- Fixed part of a drone's lift motor: holds the bearings and the stator, and stands on the arm's saddle. 4,000 a year.
- Datum: the saddle's flat top, z up, on the motor's axis.
- Saddle: four M4 screws from below at x ±21, y ±28, ending at z 7.5.
- Two 6001 bearings (12 x 28 x 8), at z 4 to 12 and z 25 to 33. The lower one goes in from below, the upper from above.
- Stator: bore 40, glued on, laminations from z 11 to 37. Windings hang 2 lower, between radii 28 and 38.5.
- A lug on the stator, 25.4 wide, reaches down to z 2.8 on the -x side. Three 4 mm leads leave there at z 6.2.
- A spinning bell, 96 across, begins at z 10.
- Loads: 213 N upward, with 9.1 N m of reaction torque at full thrust and 13 N m at the motor's peak.
- Cooling air must reach the windings; spray gets in.

Two bearing seats and the stator's post must share one axis, so the part is turned from 6061-T6 bar in two set-ups.

The post is 40 mm outside. Round the 28 mm bearings that leaves 6 mm of wall. Between them the bore narrows to 24 mm, which gives each outer ring a 2 mm shoulder. Thrust lifts the lower bearing against its shoulder, so no retaining ring is needed. A step of 46 mm diameter seats the stator at z 11.

The flange is 8 mm thick, just enough for the 7.5 mm of M4 thread. The peak torque puts 13 / (4 x 0.035) = 93 N on each screw, which is little. Outside it flares from 82 to 94 mm and stays 2 mm below the bell.

Twenty-two holes of 6 mm near the rim let air in round the windings. A pocket 26 mm wide takes the stator's lug and the leads; the lug in it also stops the stator turning. Tumbling clears the burrs where holes break out of the cone, and anodising guards against spray.

The part in FreeCAD (millimetres):

```python
"""Motor base. z = 0 lies 27 mm below the saddle's flat top."""

import FreeCAD as App
import Part
from FreeCAD import Vector
from math import cos, radians, sin, tan

BOTH = (1, -1)


def polar(radius, angle):
    return radius * cos(radians(angle)), radius * sin(radians(angle))


def four(x, y):
    return [(x, y), (-x, y), (-x, -y), (x, -y)]


EDGE_BREAK = 0.3
SADDLE_TOP = 27
CLAMP_X = 21
CLAMP_Y = 28
CLAMP_SCREWS = four(CLAMP_X, CLAMP_Y)
BASE_D, BASE_FLAT, BASE_TOP, POST_D, POST_TOP, VENT_R, VENT_D = 94, 82, 35, 40, 60, 42, 6
LEAD_POCKET = (-27, 26, 29.5)
BASE_VENTS = [polar(VENT_R, s * a) for s in BOTH for a in (6, 18, 30, 42, 66, 78, 90, 102, 114, 138, 150)]
BEARING = (12, 28, 8)  # 6001
LOWER_BEARING, UPPER_BEARING = 31, POST_TOP - BEARING[2]
STATOR_Z = 38


def turned(profile):
    """A (radius, height) profile turned about the z axis."""
    points = [Vector(r, 0, z) for r, z in profile]
    face = Part.Face(Part.makePolygon(points + points[:1]))
    return face.revolve(Vector(0, 0, 0), Vector(0, 0, 1), 360)


def post(d, start, end, at=((0, 0),), draft=0):
    """Round bosses or holes; d holds at start."""
    far = d / 2 - abs(end - start) * tan(radians(draft))
    pin = turned([(0, start), (d / 2, start), (far, end), (0, end)])
    return [pin.translated(Vector(x, y, 0)) for x, y in at]


SEAT_R = BEARING[1] / 2 - 0.01  # the outer rings are pressed in
BASE_PROFILE = [(SEAT_R + 0.4, SADDLE_TOP), (BASE_FLAT / 2, SADDLE_TOP), (BASE_D / 2, BASE_TOP - 2.5),
                (BASE_D / 2, BASE_TOP - EDGE_BREAK), (BASE_D / 2 - EDGE_BREAK, BASE_TOP), (POST_D / 2 + 3, BASE_TOP),
                (POST_D / 2 + 3, STATOR_Z), (POST_D / 2, STATOR_Z), (POST_D / 2, POST_TOP - 0.5), (POST_D / 2 - 0.5, POST_TOP), (SEAT_R + 0.4, POST_TOP), (SEAT_R, POST_TOP - 0.4),
                (SEAT_R, UPPER_BEARING), (12, UPPER_BEARING), (12, LOWER_BEARING + BEARING[2]), (SEAT_R, LOWER_BEARING + BEARING[2]), (SEAT_R, SADDLE_TOP + 0.4)]


def make_motor_base():
    base = turned(BASE_PROFILE)
    base = base.cut(post(VENT_D, SADDLE_TOP, BASE_TOP, BASE_VENTS))
    base = base.cut(post(VENT_D + 2 * EDGE_BREAK, BASE_TOP, BASE_TOP - 1, BASE_VENTS, 45))
    x, width, floor = LEAD_POCKET
    pocket = Part.makeBox(40, width, BASE_TOP - floor, Vector(x - 40, -width / 2, floor))
    pocket = pocket.makeFillet(4, [e for e in pocket.Edges if e.BoundBox.ZLength > 1])
    base = base.cut(pocket)
    return base.cut(post(4, SADDLE_TOP, BASE_TOP, CLAMP_SCREWS))


result = make_motor_base()
Part.show(result)
```
